- Thumb control of a toy remote. It also closes the opening in which the stick moves. 1,000,000 a year.
- Datum: the stick's pivot, z up along the lever at rest.
- Lever: 3 dia. with two flats 2.2 apart from z 5.8 to its end at z 10.2.
- Motion: 25° each way on two crossed axes.
- Stick module: 11 mm square, top at z 4, with a potentiometer on two sides, 8.4 wide, out to 8 from the axis and up to z 3.4; it stays still.
- Housing: inside a sphere of radius 13.1 centred at z -1.8, outside 14.4. Its window is 15.6 square with 4.3 corners.
- Thumb force: 30 N in any direction.
- Thumbs may be damp, and mustn't slip.
- Fitted by hand, once, without tools.

Three jobs share one axis: a dome to fill the window, a stem to pass it and a pad for the thumb. In moulded ABS they are one piece; two slides form the outside of the dome and the stem.

The dome is centred on the pivot, so its gap to the housing stays the same as it tilts. Its radius is 11.2 mm and its skin 1 mm, which clears both the module's corners and the window. The skirt reaches 68° from the axis. At 25° its edge lies at 11.2 x sin 43° = 7.6 mm, just short of the window's 7.8, so a narrow slit opens; at full tilt on both axes, a corner does.

The stem is 4.2 mm thick round a narrow core that avoids sink marks. 30 N sideways, 7 mm above its root, gives 30 MPa. The socket takes in 3.3 mm of the lever, with four crush ribs biting 0.05 mm; its strength is to be tested. Sixteen pits in the 11 mm pad give the thumb a hold.

The part in CadQuery (millimetres):

```python
"""Stick cap. Its origin is the pivot of the stick."""

import math
import cadquery as cq

BITE = 0.05  # how far the ribs of the socket stand into the lever
CAP_R, CAP_WALL, CAP_SKIRT = 11.2, 1, 68
STEM_D = 4.2
THUMB_HUB, THUMB_D, THUMB_Z, THUMB_RISE = 5, 11, 18.4, 1.5
PIT_D, PIT_RINGS = 1.2, ((0, 1), (2.1, 5), (4.1, 10))
LEVER_D = 3
LEVER_FLAT = 2.2
LEVER_L = 10.2
CAP_GRIP = 3.3


def polar(radius, angle):
    return (radius * math.cos(math.radians(angle)), radius * math.sin(math.radians(angle)))


def lever_section(more=0):
    return (
        cq.Sketch()
        .circle((LEVER_D + more) / 2)
        .rect(LEVER_FLAT + more, 2 * LEVER_D, mode="i")
    )


def ribbed_socket(section, wide, long):
    """The section of a socket, less four ribs that are crushed on a shaft of wide x long."""
    reach = 0.3 - BITE
    x, y = wide / 2 + reach, long / 2 + reach
    return section.push([(-x, 0), (x, 0), (0, -y), (0, y)]).circle(0.3, mode="s").reset()


inner, rim, mouth = CAP_R - CAP_WALL, THUMB_Z - THUMB_RISE, LEVER_L - CAP_GRIP
foot = STEM_D / 2 + 0.4
neck = math.sqrt(CAP_R ** 2 - foot ** 2)
skirt = polar(CAP_R, 90 - CAP_SKIRT)
boss = (LEVER_D / 2 + 1, math.sqrt(inner ** 2 - (LEVER_D / 2 + 1) ** 2))
hem = (math.sqrt(inner ** 2 - skirt[1] ** 2), skirt[1])
thumb_r = ((THUMB_D / 2 - 0.1) ** 2 + THUMB_RISE ** 2) / (2 * THUMB_RISE)

part = (
    cq.Workplane("XZ")
    .moveTo(foot, neck)
    .threePointArc(polar(CAP_R, 45), skirt)
    .lineTo(*hem)
    .threePointArc(polar(inner, 45), boss)
    .lineTo(LEVER_D / 2 + 0.9, mouth)
    .lineTo(0, mouth)
    .lineTo(0, THUMB_Z)
    .radiusArc((THUMB_D / 2 - 0.1, rim), thumb_r)
    .lineTo(THUMB_D / 2, rim - 0.5)
    .spline(
        [(THUMB_HUB / 2, neck + 2.6)],
        tangents=[(-1, -0.7), (-0.3, -1)],
        includeCurrent=True,
    )
    .lineTo(STEM_D / 2, neck + 2.5)
    .lineTo(STEM_D / 2, neck + 0.5)
    .tangentArcPoint((foot, neck), relative=False)
    .close()
    .revolve(360, (0, 0), (0, 1))
)

for radius, count in PIT_RINGS:
    pit_z = THUMB_Z - 0.9 - THUMB_RISE * (2 * radius / THUMB_D) ** 2
    part = part.cut(
        cq.Workplane("XY", origin=(0, 0, pit_z))
        .polarArray(radius, 90, 360, count)
        .circle(PIT_D / 2)
        .extrude(3)
    )

# Socket with two flats for the lever, its lead-in, and the core of the stem
socket = ribbed_socket(lever_section(0.1), LEVER_FLAT, LEVER_D)
part = (
    part.cut(cq.Workplane("XY").placeSketch(socket).extrude(LEVER_L))
    .cut(cq.Workplane(obj=cq.Solid.makeCone(
        LEVER_D / 2 + 0.3, LEVER_FLAT / 2 - 0.1, 0.5, cq.Vector(0, 0, mouth))))
    .cut(cq.Workplane(obj=cq.Solid.makeCone(
        0.85, 0.7, THUMB_Z - LEVER_L - 2.4, cq.Vector(0, 0, LEVER_L))))
)

result = part
```
